- Holds a pool robot's pump motor in its dry box, lets the shaft out into the water, and passes the motor's heat to the flow around it.
- Datum: shaft axis, and the underside of the box's lid at z = 0, up positive (mm).
- Lid: opening Ø57.8; round it an O-ring 62 x 2.5 in the lid's own groove; four screw bosses on a circle of 77.
- Motor: body Ø50 up to z = 20; bearing nose Ø17.96 up to z = 29.5; square flange of 65, its top at z = -5, held by the same four screws.
- Shaft Ø8, 2,800 rpm, with two lip seals 8 x 22 x 7 in line with the nose.
- Impeller above: hollow hub, Ø31 inside, from z = 38; its inner boss starts at z = 47.
- Outside: chlorinated or salted water to 2.5 m depth.
- 20,000 a year.

Heat and salt water together ask for metal, and 316 stainless stands the salt. The shape is a deep cup with a flange and a narrow neck. Turned from bar of Ø88, about 85 % would end as chips, so it is investment cast, and only the working faces are machined.

The cup is Ø57 outside with a wall of 3.1 mm, and leaves 0.4 mm round the motor. The motor's flange is clamped straight against the head's, which is 5 mm thick. Both faces of that flange are turned, the upper one for the O-ring.

What matters most is that the seals run true. The bore for the nose, Ø18, and the seat for the seals, Ø22, are bored in line. The seat's neck is Ø28, so it can stand inside the impeller's hub with 1.4 mm all round.

At 2.5 m, water pushes the head into the box with about 24.5 kPa x 35 cm² = 86 N, or 22 N on each screw.

CAD program (build123d, mm):

```python
"""Pump head. Stands through the lid into the pump's inflow, which takes the motor's heat from it.

Heights count from the pool's floor: the underside of the box's lid, the brief's z = 0, lies at z = 116 here (BOX_RIM).
"""

import math
from build123d import *

DRAFT = 0.75


def polar(r, angle, centre=(0, 0)):
    return (centre[0] + r * math.cos(math.radians(angle)), centre[1] + r * math.sin(math.radians(angle)))


def lean(height, draft=DRAFT):
    return height * math.tan(math.radians(draft))


MID = (3.5, 16, 2.9, 4, 7.5)
CLEAR = 3
BOX_RIM = 116
SEAT_D = 22
SEAT_W = 7
NOSE_D = 18
PUMP_MOTOR_D = 50
PUMP_MOTOR_TOP = 136
PUMP_PCD = 77
PUMP_SEAT_Z = 146
HEAD_D, HEAD_T, DOME_D, DOME_TOP, HEAD_BOSS_D = 88, 5, 57, 140, 28


def disc(d):
    return Face(Wire.make_circle(d / 2))


def drawn(outline, start, end, draft=DRAFT):
    """The outline drawn from height start to end, narrowing by the draft."""
    base = outline.translate((0, 0, start))
    if not draft:
        return Solid.extrude(base, (0, 0, end - start))
    tip = base.outer_wire().offset_2d(-lean(abs(end - start), draft), kind=Kind.INTERSECTION)
    return Solid.make_loft([base.outer_wire(), tip.translate((0, 0, end - start))], ruled=True)


def pad(outline, start, end, at=((0, 0),), on=Plane.XY, draft=DRAFT, mode=Mode.ADD):
    """A drafted extrusion at each place (x, y or x, y, turn) on the plane."""
    solid = drawn(outline, start, end, draft)
    add([solid.moved(on.location * Location((p[0], p[1], 0), p[2] if len(p) > 2 else 0)) for p in at], mode=mode)


def pocket(outline, start, end, at=((0, 0),), on=Plane.XY, draft=DRAFT):
    pad(outline, start, end, at, on, draft, Mode.SUBTRACT)


def hole(d, start, end, at=((0, 0),), on=Plane.XY):
    pocket(disc(d), start, end, at, on, 0)


def turned(*points, mode=Mode.ADD, at=(0, 0)):
    """A profile of (radius, height) revolved about z."""
    with BuildSketch(Plane.XZ.shift_origin((0, 0, 0))) as s:
        Polygon(*points, align=None)
    revolve(s.sketch.translate((*at, 0)), Axis((*at, 0), (0, 0, 1)), mode=mode)


def spokes(count, r=0, first=0):
    return [(*polar(r, a), a) for a in (first + 360 * k / count for k in range(count))]


SEAT_END = 2 * SEAT_W + 0.6
PUMP_HOLES = [at[:2] for at in spokes(4, PUMP_PCD / 2, 45)]
HEAD_Z = BOX_RIM - HEAD_T

top, inside, r = PUMP_SEAT_Z + SEAT_END, PUMP_MOTOR_D / 2 + 0.4, DOME_D / 2
with BuildPart() as p:
    turned((inside, HEAD_Z), (HEAD_D / 2, HEAD_Z), (HEAD_D / 2, BOX_RIM), (r, BOX_RIM), (r, DOME_TOP), (HEAD_BOSS_D / 2, DOME_TOP), (HEAD_BOSS_D / 2, top),
           (SEAT_D / 2 + 0.5, top), (SEAT_D / 2, top - 0.6), (SEAT_D / 2, PUMP_SEAT_Z), (NOSE_D / 2, PUMP_SEAT_Z), (NOSE_D / 2, PUMP_MOTOR_TOP + 0.5), (inside, PUMP_MOTOR_TOP + 0.5))
    rim = lambda z, radius: [e for e in p.edges().filter_by(GeomType.CIRCLE) if abs(e.arc_center.Z - z) + abs(e.radius - radius) < 1e-3]
    fillet(rim(DOME_TOP, r), 3)
    fillet(rim(DOME_TOP, HEAD_BOSS_D / 2) + rim(PUMP_MOTOR_TOP + 0.5, inside), 1)
    hole(MID[CLEAR] + 0.3, HEAD_Z, BOX_RIM, PUMP_HOLES)

result = p.part
```
